Guides a lighter flint onto the spark wheel of a toy. Places are u along the flint from the wheel's axis, v beside it, in the wheel's mid-plane.

- Wheel: 8 mm diameter.
- Flint: 2.4 × 5 mm, on v 0. A spring, 2.3 mm across and 5.5 mm long behind a new flint, feeds it 3 mm as it wears.
- A press-in plug closes the far end: shank 2.70 mm, 2.5 mm long.
- Two steel plates, 5.3 mm to one side of the mid-plane and 7.3 mm to the other. A 2.4 mm steel pin joins them at u 15, v 3.7. The farther plate has a 1.7 mm hole at u 9.6, v 3.7.
- On that side a fixed drum, 17.1 mm across on the wheel's axis, starts 2.6 mm from the mid-plane.
- Flint drag about 0.07 N. Sparks fly close by.
- 30,000 a year.

Sparks at its mouth call for a flame-resistant grade, so it is moulded in PA6 V0.

The tube is 4.4 mm outside, which passes the drum with 0.4 mm to spare. It starts 0.5 mm off the wheel, so most of the flint stays guided, and ends at u 17: wheel radius, flint, spring and plug in a row. The bore is 2.5 mm and straight for the first 3 mm, where it guides the flint. It then widens to 2.65 mm, so the slide that forms it pulls out easily and the plug's 2.70 mm shank grips.

A boss on the steel pin fills the space between the plates with 0.05 mm at each end, which keeps the flint in the wheel's plane. The pin alone would let the holder swing, so a 1.6 mm peg, 5.4 mm away, stands in the plate's hole. A 1.2 mm web ties tube, boss and peg together. Boss and peg post have 1° of draft.

The part in build123d (millimetres):

```python
"""Flint holder. A tube along x for flint, spring and plug; a boss between the plates and a peg in the farther plate stand on a web beside it. x is u and y is v. z is the spark wheel's axis and runs toward the farther plate from midway between the two, so the wheel's mid-plane is z = -1."""

from math import atan2, radians, tan
from build123d import *

FRAME_X = 6.3
FRAME_T = 0.46
PILLAR_D = 2.4
TENON_D = 1.6
PIVOT_PLAY = 0.1
LEAD_IN = 0.3
SPARK_D = 8
SPARK_X = -1
FLINT_L = 5
FLINT_FITTED = 5.5
HOLDER_D, HOLDER_BORE, HOLDER_GAP, HOLDER_BOSS_D, HOLDER_WEB_T, HOLDER_DRAFT = 4.4, 2.5, 0.5, 4.4, 1.2, 1
HOLDER_EYE, HOLDER_PEG = (15, 3.7), (9.6, 3.7)  # along and beside the flint: a boss on the steel pin, and a peg in the farther plate
PLUG_BORE = 2.65
PLUG_L = 2.5
FLINT_BACK = SPARK_D / 2 + FLINT_L
HOLDER_END = FLINT_BACK + FLINT_FITTED + PLUG_L


def turns(corners):
    """Each corner with the ways in and out of it, and its turn (left is positive)."""
    points = [Vector(c[0], c[1]) for c in corners]
    for k, corner in enumerate(corners):
        way_in = (points[k] - points[k - 1]).normalized()
        way_out = (points[(k + 1) % len(points)] - points[k]).normalized()
        turn = atan2(way_in.cross(way_out).Z, way_in.dot(way_out))
        yield points[k], corner[2] if len(corner) > 2 else 0, way_in, way_out, turn


def outline(corners, plane=Plane.XY):
    """The face inside an outline of lines and tangent arcs."""
    stops, edges = [], []
    for point, radius, way_in, way_out, turn in turns(corners):
        reach = radius * tan(abs(turn) / 2)
        stops.append((point - way_in * reach, point + way_out * reach))
        if reach:
            edges.append(Edge.make_tangent_arc(stops[-1][0], way_in, stops[-1][1]))
        else:
            edges.append(None)
    wire = []
    for k, arc in enumerate(edges):
        start, end = stops[k][1], stops[(k + 1) % len(stops)][0]
        wire += [arc] if arc else []
        wire += [Edge.make_line(start, end)] if (end - start).length > 1e-6 else []
    return plane * Face(Wire(wire))


def turned(profile):
    """A piece revolved about z from its outline in (r, z)."""
    with BuildPart() as piece:
        revolve(outline(profile, Plane.XZ), axis=Axis.Z)
    return piece.part


def bore(diameter, z0, z1):
    """A bore with a lead-in at z1, where it goes on."""
    r = diameter / 2
    return turned([(0, z0), (r, z0), (r, z1 - LEAD_IN), (r + LEAD_IN / 2, z1), (0, z1)])


def flint_way(start=0):
    """The plane across the flint, so far from the spark wheel's axis, in the holder's coordinates."""
    return Plane((start, 0, SPARK_X), x_dir=(0, 1, 0), z_dir=(1, 0, 0))


def holder_bore():
    """Straight where it guides the flint and where it grips the plug, and drafted between."""
    mouth, guide, seat = SPARK_D / 2 + HOLDER_GAP, HOLDER_BORE / 2, PLUG_BORE / 2
    lead_in = [(seat, HOLDER_END - LEAD_IN), (seat + LEAD_IN / 2, HOLDER_END), (0, HOLDER_END)]
    return turned([(0, mouth), (guide, mouth), (guide, FLINT_BACK - 1.5), (seat, HOLDER_END - PLUG_L), *lead_in])


mouth, r, end, slope = SPARK_D / 2 + HOLDER_GAP, HOLDER_D / 2, FRAME_X - 0.05, tan(radians(HOLDER_DRAFT))
boss, eye, post, peg = HOLDER_BOSS_D / 2, (PILLAR_D + PIVOT_PLAY) / 2, PILLAR_D / 2, TENON_D / 2
with BuildPart() as holder:
    with Locations(flint_way()):
        add(turned([(0, mouth), (r - 0.4, mouth), (r, mouth + 1.5), (r, HOLDER_END - 0.3), (r - 0.3, HOLDER_END), (0, HOLDER_END)]))
    with BuildSketch(Plane.XY.offset(SPARK_X)):
        add(outline([(HOLDER_PEG[0] - 2, 0, 0), (HOLDER_EYE[0], 0, 0), (HOLDER_EYE[0], HOLDER_EYE[1] + 1.6, 0), (HOLDER_PEG[0] - 2, HOLDER_PEG[1] + 1.6, 1.5)]))
    extrude(amount=HOLDER_WEB_T / 2, both=True)
    with Locations(HOLDER_EYE):
        add(turned([(0, -end), (boss - slope * (end + SPARK_X), -end), (boss, SPARK_X), (boss - slope * (end - SPARK_X), end), (0, end)]))
        add(bore(2 * eye, -end, end), mode=Mode.SUBTRACT)
    with Locations(HOLDER_PEG):
        tip = FRAME_X + FRAME_T + 2 * LEAD_IN
        add(turned([(0, SPARK_X), (post + slope * (end - SPARK_X), SPARK_X), (post, end), (peg, end), (peg, tip - LEAD_IN), (peg - LEAD_IN, tip), (0, tip)]))
    with Locations(flint_way()):
        add(holder_bore(), mode=Mode.SUBTRACT)

result = holder.part
```
